Each end of the lathe's headstock has a taper roller bearing for the spindle, packed with grease. We need a cover that keeps the grease in and swarf out, the same at both ends: 3,000 a year.

Measure from the headstock's end face. The bearing's bore is 74.97 mm, and the bearing's inner ring, 57 mm across, turns with its face 3 mm inside. A 54 mm shaft comes out through the middle at up to 2,500 rpm. The cover must not touch shaft or ring, since rubbing would heat them. Three M4 threads lie on an 85 mm circle in the end face.

At one end a plate with a 98 mm hole surrounds the cover. Keep everything within 8 mm of the end face, including screw heads 2.8 mm high. The cover takes no bearing load.

A lip seal would rub at 2,500 rpm, so this cover seals with a narrow gap. The bore is 54.4 mm, which leaves 0.2 mm all round the 54 mm shaft. Two grooves in the bore, 1.5 mm wide and 1.8 mm deep, fill with grease and close the gap to dust.

So small a gap needs good centring, and the screws cannot give it: M4 in a 4.5 mm hole can shift 0.25 mm, and the cover would rub. A 74.8 mm spigot in the headstock's bore limits the shift to under 0.1 mm. The spigot is 2.5 mm long, so it stays 0.5 mm off the turning inner ring.

The flange is 96 mm across, 1 mm clear of the surrounding plate all round, and 4 mm thick. With screw heads that makes 6.8 mm.

The part is turned in C45 from thick-walled tube, because solid bar would lose its whole middle as chips. It is then drilled and blackened.

The model, in FreeCAD:

```python
"""Bearing cover."""

import math
import FreeCAD as App
import Part
from FreeCAD import Vector


def ring_of(n, circle, z=0, start=0):
    angles = [math.radians(start + 360 * k / n) for k in range(n)]
    return [Vector(circle / 2 * math.cos(a), circle / 2 * math.sin(a), z) for a in angles]


PLAY = 0.05
EDGE = 0.4
CLEARANCE = {3: 3.4, 4: 4.5, 5: 5.5, 6: 6.6, 8: 9, 10: 11}
CUP_D = 75
RING_D = 96
RING_T = 4
SEAL_GAP, SEAL_GROOVES = 0.4, [(58, z, z + 1.5) for z in (-1.25, 1.25)]  # grooves full of grease close each cover's gap
RING_SCREWS = ring_of(3, 85, RING_T, 60)
SPACER_D = 54


def turned(*profile):
    """Revolves a closed profile of (diameter, z) about z."""
    points = [Vector(d / 2, 0, z) for d, z in profile]
    face = Part.Face(Part.makePolygon(points + points[:1]))
    return face.revolve(Vector(0, 0, 0), Vector(0, 0, 1), 360)


def holes(places, d, depth):
    return [Part.makeCylinder(d / 2, depth, place, Vector(0, 0, -1)) for place in places]


def groove(inner, outer, z0, z1):
    return turned((inner, z0), (outer, z0), (outer, z1), (inner, z1))


def make_bearing_cover():
    start, shoulder = -2.5, 0.3
    spigot = CUP_D - 4 * PLAY
    bore = SPACER_D + SEAL_GAP
    cover = turned(
        (spigot - 2 * EDGE, start),
        (spigot, start + EDGE),
        (spigot, 0),
        (RING_D - 2 * shoulder, 0),
        (RING_D, shoulder),
        (RING_D, RING_T - EDGE),
        (RING_D - 2 * EDGE, RING_T),
        (bore + 2 * shoulder, RING_T),
        (bore, RING_T - shoulder),
        (bore, start + shoulder),
        (bore + 2 * shoulder, start),
    )
    for floor, z0, z1 in SEAL_GROOVES:
        cover = cover.cut(groove(SPACER_D, floor, z0, z1))
    for hole in holes(RING_SCREWS, CLEARANCE[4], RING_T):
        cover = cover.cut(hole)
    return cover


result = make_bearing_cover()
Part.show(result)
```
